The vent plug of a flooded battery cell screws into a filler neck and comes out about every two years for topping up. This seal keeps acid mist from leaking past the thread. Heights are from the neck's rim.

- The plug's flat underside stops on the rim.
- The neck has a recess 33 mm across and 1.6 mm deep. Its floor runs in to a 28 mm opening.
- Below its flange the plug has a plain groove 24 mm across and 2 mm long, which widens to an M27 thread at 2.5 mm.
- With the plug home, the recess and the gaps beside the groove hold 730 mm³.
- The seal needs 10 to 25% squeeze and may fill at most 85% of that space.
- It goes on over the thread and must stay on the plug when the plug is removed.
- It meets sulphuric acid mist at -20 to +50 °C.
- 20,000 a year are needed.

Because the plug stops on the rim, the recess sets the squeeze and the user's hand does not. A flat ring 2 mm thick is pressed to 1.6 mm, which is 20%.

Rubber changes shape but hardly changes volume, so it needs somewhere to go. The ring measures 30.5 mm outside and 23.5 mm inside, or 594 mm³, and fills 594 / 730 = 81% of the space. As cut, its outer edge is 1.25 mm short of the recess wall, and it overlaps the recess floor by (30.5 - 28) / 2 = 1.25 mm all round.

The bore stretches by 15% to pass the 27 mm thread, then closes on the 24 mm groove with 2% of stretch left. The thread keeps it from dropping off when the plug is out.

EPDM withstands dilute sulphuric acid and stays elastic at -20 °C. With one thickness and two plain circles, the ring can be die cut from sheet in one stroke and needs no mould.

CAD program (FreeCAD, mm):

```python
"""Plug gasket, as cut. z = 0 is its underside, which lies on the recess floor, 1.6 mm below the neck's rim."""

import FreeCAD as App
import Part
from FreeCAD import Vector

GASKET_D, GASKET_BORE, GASKET_T = 30.5, 23.5, 2  # it has room to spread in its seat

outside = Part.makeCylinder(GASKET_D / 2, GASKET_T)
bore = Part.makeCylinder(GASKET_BORE / 2, GASKET_T + 2, Vector(0, 0, -1))

result = outside.cut(bore)
Part.show(result)
```
